A robot's gripper is built on a bench and then hung under the arm. This part stays on the arm and takes the gripper's four screws. Origin at the turning axis, x along the gripper.

- Above: a round adapter, 160 mm across, with a 70 mm spigot that stands 8 mm down. Six M10 screws on a 125 mm circle, the first at 30 degrees, pass up from below into threads above.
- Below: two rails, 40 mm wide and high and 240 mm long, lie along y at x = ±105 mm.
- Four M8 screws come up through the rails at (±105, ±100) and reach 16 mm past them. They must hold without loose nuts.
- Load: 160 kg in all. In a crash, the two screws on one side pull with 4 kN each.
- Its weight counts against the payload.
- 400 are needed a year.

Weight counts here, so the plate is aluminium 6061-T6, which comes to about 3 kg where steel would be about 9. It is laser-cut, then drilled and tapped in a jig so that any gripper fits any arm.

At 250 x 240 mm it covers both rails exactly. The four M8 threads go right through it. With 20 mm of thickness, all 16 mm of each screw engages, twice its diameter, which suits threads in aluminium that are undone now and then.

In a crash two screws pull with 8 kN, 51 mm outside the nearest M10 screws: 408 N m. Across the plate there, less two holes, 218 x 20 mm carries it at 28 MPa.

A 70.5 mm hole takes the adapter's spigot and centres the plate. The six M10 screws pass through 11 mm holes, and their heads find room between the rails.

The part in FreeCAD (millimetres):

```python
"""Head plate."""

import math
import FreeCAD as App
import Part
from FreeCAD import Vector

CLEAR = {3: 3.4, 4: 4.5, 5: 5.5, 6: 6.6, 8: 9, 10: 11, 12: 13.5, 16: 17.5, 20: 22}


def polar(radius, angle, centre=(0, 0)):
    return centre[0] + radius * math.cos(math.radians(angle)), centre[1] + radius * math.sin(math.radians(angle))


def ring(diameter, count, start=0, centre=(0, 0)):
    return [polar(diameter / 2, start + 360 * k / count, centre) for k in range(count)]


def corners(x, y, centre=(0, 0)):
    return [(centre[0] + i * x, centre[1] + j * y) for i, j in ((1, 1), (-1, 1), (-1, -1), (1, -1))]


TOOL_CIRCLE = 125
TOOL_SCREWS = ring(TOOL_CIRCLE, 6, 30)
ADAPTER_SPIGOT = 70
HEAD_PLATE, HEAD_THICKNESS = (250, 240), 20
BEAM_Y = 100
HANGER_X = 105
HANGER_SCREWS = corners(HANGER_X, BEAM_Y)
size = HEAD_PLATE
thickness = HEAD_THICKNESS
corner = 8
holes = [(CLEAR[10], TOOL_SCREWS), (ADAPTER_SPIGOT + 0.5, [(0, 0)])]
threads = [(8, HANGER_SCREWS)]

piece = Part.makeBox(size[0], size[1], thickness, Vector(-size[0] / 2, -size[1] / 2, 0))
piece = piece.makeFillet(corner, [e for e in piece.Edges if e.BoundBox.ZLength > thickness / 2])

cutters = []
for diameter, places in (*holes, *threads):
    for x, y in places:
        cutters.append(Part.makeCylinder(diameter / 2, thickness + 2, Vector(x, y, -1)))
piece = piece.cut(cutters)

result = piece
Part.show(result)
```
